The 48 V electronics of a floor trowelling robot sit in a welded 5052 sheet box, 365 × 132 mm outside and open at the top. Its walls are only 1.5 to 2 mm thick, too thin to seal or screw a lid to. Design the piece that gives the open top a flat sealing face and holds the lid.

Taking the middle of the box as datum, the lid's M4 screws are at x = ±60 and ±180 mm, 5 mm outside each long wall. The foam seal is 5 mm wide and runs from 3 to 8 mm inside the walls' outer faces; it is squeezed from 3 to 2 mm. Contactors and a motor driver go in from above. A deck skirt stands 13.5 mm in front of the front wall. Slurry and water splash the box. We build 20 a year.

A flat frame welded to the top edge does both jobs. I cut it in one piece from 4 mm 5052 sheet, the same alloy as the box, so it welds to it readily. One piece also leaves no joints under the foam.

Outside, it is 373 × 152 mm. It stands 10 mm proud of the long walls, which leaves 3 mm of metal beyond each M4 thread and 3.5 mm to the deck skirt. At the ends, where there are no screws, 4 mm is enough for a weld. Inside, it reaches 8 mm in from the walls, exactly under the foam's inner edge, and leaves a 349 × 116 mm opening for the units.

The eight threads lie outside the seal, so water that follows a screw doesn't enter the box. Four millimetres gives an M4 screw more than five turns of thread.

CAD program (CadQuery, mm):

```python
"""Power rim. The middle of the box is at x = 0, y = 196; z = 0 is the rim's underside, on the walls' top edge."""

import cadquery as cq

CROSS_X = 190
CROSS_T = 15
POWER_X = CROSS_X - CROSS_T / 2  # half the box's length
POWER_Y = (130, 262)
RIM_T, RIM_OUT, RIM_IN = 4, 10, 8  # the lid's screws stay outside the seal
RIM_SCREW_X = (-180, -60, 60, 180)

RIM_SCREWS = [(x, y) for x in RIM_SCREW_X for y in (POWER_Y[0] - RIM_OUT / 2, POWER_Y[1] + RIM_OUT / 2)]


def power_outline(by, ends):
    """The box's outline, that much larger at its sides and at its ends."""
    return (
        cq.Workplane("XY", origin=(0, sum(POWER_Y) / 2, 0))
        .rect(2 * (POWER_X + ends), POWER_Y[1] - POWER_Y[0] + 2 * by)
        .extrude(RIM_T)
        .edges("|Z")
        .fillet(4)
    )


result = (
    power_outline(RIM_OUT, RIM_T)
    .cut(power_outline(-RIM_IN, -RIM_IN))
    .faces(">Z")
    .workplane(origin=(0, 0, RIM_T))
    .pushPoints(RIM_SCREWS)
    .hole(4)
)
```
